A toy robot's arm hangs on this shaft and is turned by it. The shaft lies across the robot; x = 0 is the middle.

A plastic gear with a 4.92 bore is pressed on from x = 11.9 to 23. The shaft turns in 5.2 bores in the gearbox walls, whose outer faces are at x = ±25. Outside them the arm's plastic fork slides on from the side: two open jaws, each 3.1 wide, from 25.4 to 29.8 at both ends. A screw across each jaw's mouth, 3.7 from the shaft's axis, then draws it shut and keeps the arm on. Both jaws face the same way and must carry the torque without slipping round. Nothing may stick out past the fork.

The arm swings through 95°. Torque is 0.12 N m in use and 0.47 N m when a child forces it. Indoor air, handled by children. 30,000 pieces a year.

The bores fix the diameter at 5 mm. Torsion is then at most 470 / 24.5 = 19 MPa in the round, and about 25 MPa at the flats, where each end carries half the torque, so soft C10C wire is ample. It is cut and formed cold, with 0.3 mm chamfers to start the gear and the bearings, and nickel-plated against handling.

At 59 mm long it ends 0.3 mm inside the fork's outer faces.

Each end has two flats 3 mm apart, so the open jaws slide on with 0.1 mm of play. The flats are 4.3 mm long and start 0.2 mm outside the gearbox wall, which leaves the full round inside the bearings. With both ends sharing 0.47 N m, the jaws see about 22 MPa at the edges of the flats. ABS would carry that.

The flats at both ends are milled parallel, or the fork would twist. A knurl under the gear carries the torque into the plastic.

The model, in build123d:

```python
"""Lift shaft, drawn along z from one end: its middle, x = 0 in the brief, is at z = 29.5. The knurl is not drawn."""

from functools import cache
from build123d import *

CUT = Mode.SUBTRACT
BASE = (Align.CENTER, Align.CENTER, Align.MIN)
DRAFT = 0.6
LEAD = 0.3                                   # lead-in of bores and pins
LIFT_HALF = 25
LIFT_SHAFT_D, LIFT_FLATS, LIFT_SHOULDER, LIFT_SHAFT_HALF = 5, 3, LIFT_HALF + 0.2, 29.5


def outline(*corners):
    """A polygon; a third number rounds that corner."""
    turning = sum(a[0] * b[1] - a[1] * b[0] for a, b in zip(corners, corners[1:] + corners[:1]))
    with BuildSketch() as sketch:
        Polygon(*[c[:2] for c in corners][::1 if turning > 0 else -1], align=None)
        for x, y, radius in (c for c in corners if len(c) == 3):
            fillet(sketch.vertices().sort_by_distance((x, y, 0))[0], radius)
    return sketch.sketch


def oblong(x0, x1, y0, y1):
    return outline((x0, y0), (x1, y0), (x1, y1), (x0, y1))


def prism(sketch, z0, z1, draft=DRAFT, edge=0):
    """A sketch drawn from z0 to z1, narrowing by the draft as it goes; edge rounds the far end."""
    with BuildPart() as part:
        extrude(sketch, abs(z1 - z0), taper=draft)
        if edge:
            fillet(part.faces().sort_by(Axis.Z)[-1].edges(), edge)
    return (part.part if z1 > z0 else part.part.mirror(Plane.XY)).moved(Pos(0, 0, z0))


def pocket(sketch, z0, z1, draft=DRAFT, edge=0):
    add(prism(sketch, z0, z1, draft, edge), mode=CUT)


def shaft(d, length, flats, flat_zones):
    """Steel wire with chamfered ends and pairs of flats."""
    with BuildPart() as part:
        Cylinder(d / 2, length, align=BASE)
        chamfer(part.edges().filter_by(GeomType.CIRCLE), LEAD)
        for z0, z1 in flat_zones:
            for side in (1, -1):
                pocket(oblong(side * flats / 2, side * d, -d, d), z0, z1, 0)
    return part.part


LIFT_SHAFT_L, LIFT_FLAT_L = 2 * LIFT_SHAFT_HALF, LIFT_SHAFT_HALF - LIFT_SHOULDER


@cache
def make_lift_shaft():  # knurled under the output gear
    return shaft(LIFT_SHAFT_D, LIFT_SHAFT_L, LIFT_FLATS, [(0, LIFT_FLAT_L), (LIFT_SHAFT_L - LIFT_FLAT_L, LIFT_SHAFT_L)])


result = make_lift_shaft()
```
